The lower cover of a guide robot wraps its rear and both flanks, and must slide off backward for service. From drive axle, centreline (y to the left) and floor plate: the base is 560 mm wide, its rear lies at x -385 with 60 mm corners, the front covers begin at x 72.5, and a light groove starts at height 225. The top plate carries the weight, by four lugs that are welded inside the skirt at x -210 and 40, their tops at height 220. Pins of 5 mm stand in the floor plate at x -119, y 267 and x -372, y 137.5, both sides. The right flank takes a 46 mm stop-button cup at x -216, height 142. The rear takes a button recess 134 x 66 (y -112, height 150), a 12 mm charging socket (110, 91), a meter 52 x 34 (0, 141), a receiver 26 x 9 (0, 100) and two contact bars 84 x 10 at heights 47 and 71, whose block has screws at y 16 each way, height 26. A wall inside, 0.5 mm off, backs the flanks' front ends from x 56. People kick it. 300 a year.

One strip of 1.5 mm DC01, about 1,420 mm long, covers three sides without a seam. The laser cuts every opening while it is flat; then the tabs are folded and the corners rolled. At 300 a year that avoids any large tool.

The lower edge must not move when kicked, yet has to come free without screws down there. Four folded tabs run onto the pins as the skirt slides on. The two at the rear, 22 mm wide, have 5.6 mm slots that open forward and flare to 10 mm. The two on the flanks are plain and 10 mm wide: their edges lie 0.5 mm outside the pins, and a kick presses them on. These pins don't hold the flanks from standing out, so the corners are rolled slightly past square, until the free flanks' front ends stand 2 to 4 mm in. The flanks then lean on the pins, and are spread by hand over the wall inside as the skirt goes on. Reliefs beside each tab keep the fold from tearing the wall.

The weight hangs from the top, so tabs and rear edge stay 1 mm clear of the floor plate and cannot scrape or jam on it. The flank tabs are narrow because they slide past the rear castors: turned outward, a wheel reaches y 265, and 22 mm tabs, which reach in to y 258, would catch on it by 7 mm. At 10 mm they end at y 270 and pass it by 5 mm, or by over 2 mm while the free flanks lean in. So the skirt comes off and goes on however the wheels stand, also on a robot that no longer drives. The upper edge ends 0.5 mm below the groove. The slots round the contact bars are 4 mm larger than the bars each way, which keeps the live brass 2 mm from the steel.

The model, in CadQuery:

```python
"""Skirt. One strip, rolled round the rear of the base. It slides on from behind, and its tabs run onto pins in the floor plate. The corners are drawn square, as fitted."""

import cadquery as cq

HALF_L, HALF_W = 385, 280
REAR_R = 60
SKIRT_Z = 27  # the floor plate's top, which is z = 0 in the model. This height, the groove's and those of the openings count from the ground
GROOVE_Z = 252
CLEAR = {3: 3.4, 4: 4.5, 5: 5.5, 6: 6.6, 8: 9}
SKIN_T, SKIN_R = 1.5, 1.5  # sheet and its inside bend radius
SEAM = 0.5  # gap under the light groove
TAB_W, TAB_HOLE, TAB_SLOT, TAB_MOUTH = 22, 13, 5.6, 10  # the rear tabs, all pins' distance from the outside, and the slots for the pins
FLANK_TAB = (-240, -110)
FLANK_TAB_W = 10  # these bear on their pins from outside, and pass a castor wheel that is turned outward
REAR_TAB = (110, 165)
TAB_LIFT = 1
SLOT_TIP_X = 72
CUP_D = 46
JACK_HOLE = 12.2
FLANK_STOP = (-216, 169)  # x, z
POCKET_AT = (-112, 177)
JACK_AT = (110, 118)
POCKET = (134, 66, 20)
POCKET_R = 6
METER_AT, METER = (0, 168), (52, 34, 18)  # cut-out and depth
BEACON_AT, BEACON = (0, 127), (26, 9, 14)
CONTACT_Z = (74, 98)
CONTACT_L = 84
CONTACT_H = 10
BLOCK_SCREWS = [(-16, 53), (16, 53)]
FORE = (1, 0, 0)
RIGHT = (0, -1, 0)
SIDES = (-1, 1)


def plan(inset=0):
    """The rear of the base's outline, set in by so much, as a block of the skirt's height."""
    rear = inset - HALF_L
    return (
        cq.Workplane("XY")
        .center((rear + SLOT_TIP_X) / 2, 0)
        .rect(SLOT_TIP_X - rear, 2 * (HALF_W - inset))
        .extrude(GROOVE_Z - SEAM - SKIRT_Z)
        .edges("|Z and <X")
        .fillet(REAR_R - inset)
    )


def fork(x, y, width, reach, mouth):
    """A cutter for a slot in a tab, from this point out along x, with a flared mouth."""
    return (
        cq.Workplane("XY", origin=(x, y, TAB_LIFT))
        .moveTo(0, width / 2)
        .lineTo(reach / 2, width / 2)
        .lineTo(reach, mouth / 2)
        .lineTo(reach, -mouth / 2)
        .lineTo(reach / 2, -width / 2)
        .lineTo(0, -width / 2)
        .threePointArc((-width / 2, 0), (0, width / 2))
        .close()
        .extrude(SKIN_T)
    )


def fold_flange(body, edge, length, width):
    """Folds a flange in from a cover's lower edge, between two reliefs. edge: its x axis points inward, its z axis runs along the wall."""
    rise = SKIN_R + 2 * SKIN_T
    bend = SKIN_R + SKIN_T
    relief = cq.Workplane(edge).box(2 * rise, 2 * rise, length + 2 * SKIN_T)
    flange = (
        cq.Workplane(edge)
        .moveTo(0, rise)
        .lineTo(0, bend)
        .tangentArcPoint((bend, 0), relative=False)
        .lineTo(width, 0)
        .lineTo(width, SKIN_T)
        .lineTo(bend, SKIN_T)
        .tangentArcPoint((SKIN_T, bend), relative=False)
        .lineTo(SKIN_T, rise)
        .close()
        .extrude(length / 2, both=True)
    )
    return body.cut(relief).union(flange)


SKIRT_PINS = [p for s in SIDES for p in ((FLANK_TAB[1] - TAB_W + TAB_HOLE, s * (HALF_W - TAB_HOLE)), (TAB_HOLE - HALF_L, s * sum(REAR_TAB) / 2))]

reach = TAB_W - TAB_HOLE
skirt = plan().cut(plan(SKIN_T))
skirt = skirt.cut(
    cq.Workplane("XY", origin=(FLANK_TAB[0] - HALF_L / 2, 0, 0)).box(HALF_L, 2 * HALF_L, 2 * TAB_LIFT)
)

for s in SIDES:
    flank_edge = cq.Plane(origin=(sum(FLANK_TAB) / 2, s * HALF_W, TAB_LIFT), xDir=(0, -s, 0), normal=(-s, 0, 0))
    rear_edge = cq.Plane(origin=(-HALF_L, s * sum(REAR_TAB) / 2, TAB_LIFT), xDir=FORE, normal=RIGHT)
    skirt = fold_flange(skirt, flank_edge, FLANK_TAB[1] - FLANK_TAB[0], FLANK_TAB_W)
    skirt = fold_flange(skirt, rear_edge, REAR_TAB[1] - REAR_TAB[0], TAB_W)

for x, y in SKIRT_PINS:
    skirt = skirt.cut(fork(x, y, TAB_SLOT, reach, TAB_MOUTH))  # on the flanks only the mouth cuts, as a lead-in

flank_stop = (
    cq.Workplane("XZ", origin=(FLANK_STOP[0], -HALF_W, FLANK_STOP[1] - SKIRT_Z))
    .circle(CUP_D / 2 + 0.15)
    .extrude(-SKIN_T)
)

rear = cq.Workplane("YZ", origin=(-HALF_L, 0, -SKIRT_Z))
openings = (
    rear.pushPoints([JACK_AT]).circle(JACK_HOLE / 2).extrude(SKIN_T)
    .pushPoints(BLOCK_SCREWS).circle(CLEAR[4] / 2).extrude(SKIN_T)
    .pushPoints([METER_AT]).rect(*METER[:2]).extrude(SKIN_T)
    .pushPoints([BEACON_AT]).rect(*BEACON[:2]).extrude(SKIN_T)
    .pushPoints([(0, z) for z in CONTACT_Z]).slot2D(CONTACT_L + 4, CONTACT_H + 4).extrude(SKIN_T)
)
pocket = rear.pushPoints([POCKET_AT]).rect(*POCKET[:2]).extrude(SKIN_T).edges("|X").fillet(POCKET_R)

result = skirt.cut(flank_stop).cut(openings).cut(pocket)
```
